A robot arm that swings too far up must land on a bought polyurethane buffer, 25 mm in diameter and 20 high, with an M6 stud 10 mm long. We need the piece that carries this buffer under a 15 mm stainless roof plate. The centre of the buffer's seat lies 189.2 mm from the robot's vertical axis and 15.8 mm below the plate, and the seat faces outward and down, 38° from level. The plate has solid metal only from 165 to 215 mm out. At full motor torque the arm pushes square on the buffer with 1.9 kN. The cell is sprayed down; 180 pieces a year.

The seat has to be slanted, close to the plate and stiff, so a short solid block does better than a bent bracket. I saw it from 25 mm square 304 bar: one end square for the plate, the other at 38°. The bar is as wide as the buffer, so the buffer's whole foot is carried, and it fits the 50 mm of solid plate.

The sideways share of the push is 1.9 kN x sin 38° = 1.2 kN, 15.8 mm below the plate. That bends the block with 19 Nm, or 7 MPa in a 25 mm square, so a weld round its top is ample.

An M6 hole stands square to the slant, with 12 mm of full thread for the 10 mm stud. With the tap's run-out it is 14 mm deep and still ends inside the block, about 3 mm under the plate.

The model, in build123d:

```python
"""Buffer block."""

import math
from functools import cache
from typing import NamedTuple
from build123d import *

Y = Vector(0, 1, 0)
Z = Vector(0, 0, 1)
ON_BASE = (Align.CENTER, Align.CENTER, Align.MIN)
PITCH = {3: 0.5, 4: 0.7, 5: 0.8, 6: 1, 8: 1.25, 10: 1.5, 16: 2}  # ISO 261 coarse
LEAD = 0.5  # lead-in chamfer
HEIGHT = 1855
TUBE = 90
ROOF_UNDER = HEIGHT - TUBE
MOUNT_T = 15
SHOULDER_R = 150
SHOULDER_Z = 1615
UPPER_ARM = 300
ARM_RANGE = (-37, 94)
BASE_TOP = ROOF_UNDER - MOUNT_T
BUFFER_D, BUFFER_H, BUFFER_STUD, BUFFER_ANGLE = 25, 20, 10, 1 - ARM_RANGE[0]  # a drive's peak torque squeezes one by 3 degrees
HUB_R = 40
TIP_R = 16
ARM_BACK_R = 600


class Bore(NamedTuple):
    """A hole from its mouth inward. A blind tapped one runs on at its core size."""

    at: Vector
    along: Vector
    d: float
    depth: float
    kind: str = "drill"
    blind: bool = False
    pitch: float = 0
    sink: float = 0


def drilled(points, along, d, depth, **more):
    return [Bore(Vector(p), along, d, depth, **more) for p in points]


def tapped(points, along, d, depth, blind=False, pitch=0):
    return drilled(points, along, d, depth, kind="tap", blind=blind, pitch=pitch or PITCH[d])


def pilot(bore):
    """Diameter and full depth of what is drilled before the tap or reamer."""
    if bore.kind == "tap":
        return round(bore.d - bore.pitch + 0.01, 1), bore.depth + 2 * bore.pitch * bore.blind
    if bore.kind == "ream":
        return round(bore.d - 0.2, 1), bore.depth
    return bore.d, bore.depth


def spot(at, out, x=None):
    """The place at a point whose z points out."""
    return Plane(Vector(at), x_dir=x, z_dir=out).location


def cut_bores(bores):
    for bore in bores:
        with Locations(spot(bore.at, bore.along)):
            Cylinder(bore.d / 2, bore.depth, align=ON_BASE, mode=Mode.SUBTRACT)
            if bore.blind and bore.kind == "tap":
                Cylinder(pilot(bore)[0] / 2, pilot(bore)[1], align=ON_BASE, mode=Mode.SUBTRACT)
            if bore.blind and bore.kind == "ream":
                with Locations(Z * bore.depth):
                    Cone(bore.d / 2, 0, 0.3 * pilot(bore)[0], align=ON_BASE, mode=Mode.SUBTRACT)
            if bore.sink:
                over = LEAD * (bore.kind == "nut")
                with Locations(Z * -over):
                    Cone(bore.sink / 2 + over, bore.d / 2, (bore.sink - bore.d) / 2 + over, align=ON_BASE, mode=Mode.SUBTRACT)


def prism(sketch, z0, z1, mode=Mode.ADD):
    extrude(Pos(0, 0, z0) * sketch, z1 - z0, dir=Z, mode=mode)


def plate(w, h, r=0, holes=()):
    """A flat rectangle about the origin with round holes (x, y, d)."""
    with BuildSketch(mode=Mode.PRIVATE) as sketch:
        RectangleRounded(w, h, r) if r else Rectangle(w, h)
        pierce(holes)
    return sketch.sketch


def pierce(holes):
    for x, y, d in holes:
        with Locations((x, y)):
            Circle(d / 2, mode=Mode.SUBTRACT)


def arc_centre(radius, sign):
    """Of an arc that touches hub and tip: round them, or with sign 1 from under them."""
    a, b = radius + sign * HUB_R, radius + sign * TIP_R
    x = (a * a - b * b + UPPER_ARM**2) / (2 * UPPER_ARM)
    return Vector(x, -math.sqrt(a * a - x * x))


BUFFER_SEAT = (arc_centre(ARM_BACK_R, -1) + Y * (ARM_BACK_R + BUFFER_H)).rotate(Axis.Z, BUFFER_ANGLE) + Vector(SHOULDER_R, SHOULDER_Z)
BUFFER_BLOCK_H = BASE_TOP - BUFFER_SEAT.Y
BUFFER_BLOCK_BORES = tapped([Vector()], Z.rotate(Axis.Y, -BUFFER_ANGLE), 6, BUFFER_STUD + 2, blind=True)


@cache
def make_buffer_block():
    """Square bar, cut at a slant through the origin."""
    with BuildPart() as part:
        prism(plate(BUFFER_D, BUFFER_D), -BUFFER_D, BUFFER_BLOCK_H)
        split(bisect_by=Plane(Vector(), z_dir=BUFFER_BLOCK_BORES[0].along))
        cut_bores(BUFFER_BLOCK_BORES)
    return part.part


result = make_buffer_block()
```
